Design the flap of a duct valve in which two flaps, each covering half the bore, turn 90° downstream on one shared 3 mm pin. From the point where pin and duct axes cross, the soft seat's face lies 3.2 mm upstream and its opening has a radius of 74.5 mm. The duct wall comes in to 78.45 mm at a seam, and flat faces end the hinge at 78.8 mm each way along the pin; the wall may be squeezed 1.5 mm there. Two spring coils, 4.4 mm across and 8.1 mm long, also ride on the pin, and their 11 mm legs press on the flaps' downstream faces. The springs can shut a flap only if its weight gives less than 4 N mm about the pin. Wind loads it with 300 Pa, in moist air up to 60 °C. The yearly need is 40,000, and the budget covers one press tool.

Weight decides the sheet. In 0.4 mm aluminium 3003-H14 the blade gives 3.3 N mm about the pin; 0.5 mm would give 4.1 and break the limit.

A progressive die trims, curls and bends the flap, and one shape serves both sides. Its four 11 mm knuckles sit at -72.7, -12, 36 and 61.4 mm along the pin, so a second flap turned half a turn about the duct's axis interleaves with it and leaves three 13 mm gaps, two of them for the coils.

The 77.5 mm radius overlaps the seat by 3 mm and passes the seam with 0.9 mm to spare. End play of 0.6 mm at each wall and 0.3 mm between knuckles adds up to the 1.5 mm squeeze.

The downstream face lies 2.8 mm from the pin's axis, clear of the coils. Each tab ramps down at 33° and passes 0.36 mm in front of the other flap's edge. The curls' 3.4 mm bore lets the flap settle flat on the seat.

The part in CadQuery (millimetres):

```python
"""Flap. The right flap, shut, about the pin's axis."""

from math import cos, radians, sin, sqrt, tan
import cadquery as cq

SPIGOT_D = 159
WALL = 0.5
SEAT_SINK = 0.2
RADIUS = SPIGOT_D / 2
SEAT_Z = RADIUS - SEAT_SINK
FLAP_R = 77.5  # swings 0.9 clear of the lap
FLAP_T = 0.4  # light enough for the springs to shut it in any position
FACE_Y = 2.8  # the outlet face lies behind the pin, clear of the coils and the pin's seats
KNUCKLE_W, KNUCKLE_BORE = 11, 3.4  # play on the pin lets the flap settle flat on the seal
END_PLAY, PAIR_PLAY = 0.6, 0.3  # at each seat, and between the two knuckles at each end: the sleeve may go 1.5 oval
END_Z = WALL + END_PLAY - SEAT_Z
KNUCKLES_Z = (END_Z + KNUCKLE_W / 2, -12, 36, -END_Z - 1.5 * KNUCKLE_W - PAIR_PLAY)
RAMP, RAMP_R, CURL, RELIEF = 33, 0.5, 300, 0.5
EDGE_X = 0.2  # half the gap between the straight edges
EAR = 9  # the rim runs out at this angle to the end knuckle, which stands on the wall
BORE_R = KNUCKLE_BORE / 2
EAR_X = (FLAP_R + END_Z * cos(radians(EAR))) / sin(radians(EAR))
ROOT_X = (FACE_Y * cos(radians(RAMP)) - BORE_R) / sin(radians(RAMP)) + RAMP_R * tan(radians(RAMP / 2))


def polar(r, angle, center=(0, 0)):
    return (center[0] + r * cos(radians(angle)), center[1] + r * sin(radians(angle)))


# blade
blade = (
    cq.Workplane("XZ", origin=(0, FACE_Y, 0))
    .moveTo(EDGE_X, END_Z)
    .lineTo(EAR_X, END_Z)
    .lineTo(*polar(FLAP_R, EAR - 90))
    .threePointArc((FLAP_R, 0), (EDGE_X, sqrt(FLAP_R**2 - EDGE_X**2)))
    .close()
    .extrude(-FLAP_T)
    .pushPoints([(0, z) for z in KNUCKLES_Z])
    .rect(2 * ROOT_X, KNUCKLE_W)
    .cutBlind(-FLAP_T)
    .pushPoints([(0, z + side * (KNUCKLE_W + RELIEF) / 2) for z in KNUCKLES_Z for side in (-1, 1)])
    .slot2D(2 * (ROOT_X + RELIEF), RELIEF)
    .cutBlind(-FLAP_T)
)

# knuckles
bend = (ROOT_X, FACE_Y - RAMP_R)
outer_r = BORE_R + FLAP_T
knuckle = (
    cq.Workplane("XY")
    .moveTo(ROOT_X, FACE_Y)
    .threePointArc(polar(RAMP_R, 90 + RAMP / 2, bend), polar(RAMP_R, 90 + RAMP, bend))
    .lineTo(*polar(BORE_R, 90 + RAMP))
    .threePointArc(polar(BORE_R, 90 + RAMP + CURL / 2), polar(BORE_R, 90 + RAMP + CURL))
    .lineTo(*polar(outer_r, 90 + RAMP + CURL))
    .threePointArc(polar(outer_r, 90 + RAMP + CURL / 2), polar(outer_r, 90 + RAMP))
    .lineTo(*polar(RAMP_R + FLAP_T, 90 + RAMP, bend))
    .threePointArc(polar(RAMP_R + FLAP_T, 90 + RAMP / 2, bend), (ROOT_X, FACE_Y + FLAP_T))
    .close()
    .extrude(KNUCKLE_W / 2, both=True)
)

result = blade
for z in KNUCKLES_Z:
    result = result.union(knuckle.translate((0, 0, z)))
```
